Design the hold-down for an 8.4 kg battery in a box that swings from a crane. The battery is 175 mm wide, and when seated its top is 139 mm above the box floor. It rests on a springy mat that presses it up against your piece with about 200 N once everything is tight.

Two M5 bolts come up through the floor, 108 mm left and right of the battery's centre line, and take locknuts inside. The corner posts of the box begin at 134 mm. On top, a cable connector leaves a clear band about 80 mm wide for you.

The box is gasketed but can sweat. Somebody must be able to change the battery with a spanner. We make 30 machines a year, one battery in each.

Two nuts and one loose piece make the quickest battery change, so the hold-down is a single hat-shaped strap. It is cut from 2 mm DC01 sheet, folded four times and zinc-plated.

Its top is 139 mm above the floor on the inside, so the feet reach the floor exactly when the mat is squeezed as intended. The legs stand 2 mm clear of the battery on each side, which leaves room for the 2 mm inner bend radius. The feet end at 122 mm, 12 mm short of the posts, with 5.5 mm holes at 108.

At 30 mm the strap fits the clear band. Each foot carries 100 N, 17.5 mm from the leg: 1,750 / 16.3 = 107 MPa in bending across the bolt hole. The 200 N is 2.4 times the battery's weight, enough to keep it down through jolts.

The model, in CadQuery:

```python
"""Battery strap."""

import math
import cadquery as cq

M5_CLEAR = 5.5
SHEET = 2
BATTERY = (175, 166, 125)
MAT_SEATED = 14
STRAP_W = 30
STRAP_FOOT = 122
STRAP_SCREW_X = 108
STRAP_BEND = 2

STRAP_HALF, STRAP_H = BATTERY[0] / 2 + STRAP_BEND + SHEET, MAT_SEATED + BATTERY[2] + SHEET

half = [(STRAP_FOOT, 0), (STRAP_FOOT, SHEET), (STRAP_HALF, SHEET), (STRAP_HALF, STRAP_H)]
inner = [(STRAP_HALF - SHEET, STRAP_H - SHEET), (STRAP_HALF - SHEET, 0)]
section = half + [(-x, z) for x, z in half[::-1] + inner[::-1]] + inner

part = cq.Workplane("XZ").polyline(section).close().extrude(STRAP_W / 2, both=True)
for corners, radius in (((half[2], inner[0]), STRAP_BEND), ((half[3], inner[1]), STRAP_BEND + SHEET)):
    part = (
        part.edges("|Y")
        .filter(lambda e: any(math.dist((abs(e.Center().x), e.Center().z), c) < 0.01 for c in corners))
        .fillet(radius)
    )

screws = (
    cq.Workplane("XY")
    .pushPoints([(-STRAP_SCREW_X, 0), (STRAP_SCREW_X, 0)])
    .circle(M5_CLEAR / 2)
    .extrude(SHEET)
)

result = part.cut(screws)
```
